We need the rail that ties the two back legs of a floor-standing laboratory table. Take the legs' top as z = 0 and the table's middle as x = 0.

The legs' flat end faces stand at x = ±258 mm and are 32 mm deep. On its inner face each leg has two M5 threads, 8 mm in from that end, at z = -78 and -118, with a 5 mm pin hole between them at z = -98. Flat joining plates bridge leg and rail there. Their second row of holes, in the same pattern, is 32 mm from the first. Rail and leg must be flush on the inside.

Instrument cords loop over the rail and hang down to z = -57.

Two people may lift the 84 kg table by its front and back rails, so allow 412 N at mid-length. A 100 N sideways push on the table puts 13 N m into each joint. Dry room, 15 a year.

The rail has to fill a 516 mm gap, stay below the cords and take the joining plates from inside. I saw it from hollow aluminium table profile, 30 mm deep and 72 mm high. Centred on the pin holes at z = -98, its top lies at z = -62, 5 mm under the cords.

The profile's inner wall is 7 mm thick, enough to tap M5 directly, while the outer skin is only 3 mm. At each end, 24 mm in, there are two M5 threads 40 mm apart and a 5 mm pin hole between them. The pins fix the position and take the shear; the screws clamp.

Lifting gives 412 N x 516 mm / 4 = 53 N m. With a section modulus of 16,900 mm³ that is about 3 MPa. All holes are drilled from one side in a jig, and the rail is then powder coated. The threads and pin holes are plugged meanwhile, as the coat would keep screws and pins out.

CAD program (FreeCAD, mm):

```python
"""Back rail. The origin is its middle, 98 mm below the legs' top; +Y is the inside of the table."""

import FreeCAD as App
import Part
from FreeCAD import Vector

Y = Vector(0, 1, 0)
SIDES = (-1, 1)
LEG_X = 258
RAIL_H, RAIL_T, RAIL_WALL, RAIL_SKIN = 72, 30, 7, 3
JOINT_HOLES = (32, 40)
JOINT_IN_LEG = 8
JOINT_PIN = 5


def across(width):
    return -width / 2, width / 2


def grid(a, b):
    return [(i * a / 2, j * b / 2) for i in SIDES for j in SIDES]


def drilled(points, way, d, depth):
    return [Part.makeCylinder(d / 2, depth, Vector(*p), way) for p in points]


def rounded_bar(length, width, height, radius, y=0):
    """A bar along X, centred on the given y, with its long edges rounded."""
    bar = Part.makeBox(length, width, height, Vector(-length / 2, y - width / 2, -height / 2))
    long_edges = [e for e in bar.Edges if abs(e.BoundBox.XLength - length) < 0.01]
    return bar.makeFillet(radius, long_edges)


def rail_section(length):
    """Hollow table profile with thick walls for threads; +Y is the inside of the table."""
    outer = rounded_bar(length, RAIL_T, RAIL_H, 1)
    # the hollow runs out past both ends
    hollow = rounded_bar(length + 2, RAIL_T - RAIL_WALL - RAIL_SKIN, RAIL_H - 2 * RAIL_WALL, 2,
                         (RAIL_SKIN - RAIL_WALL) / 2)
    return outer.cut(hollow)


length = 2 * LEG_X
ends = length / 2 + JOINT_IN_LEG - JOINT_HOLES[0]
depth = RAIL_WALL + 1  # through the wall and into the hollow

# M5 threads, drawn at their full diameter, and the joint pins
holes = drilled([(x, RAIL_T / 2, z) for x, z in grid(2 * ends, JOINT_HOLES[1])], -Y, 5, depth)
holes += drilled([(x, RAIL_T / 2, 0) for x in across(2 * ends)], -Y, JOINT_PIN, depth)

result = rail_section(length).cut(holes)
Part.show(result)
```
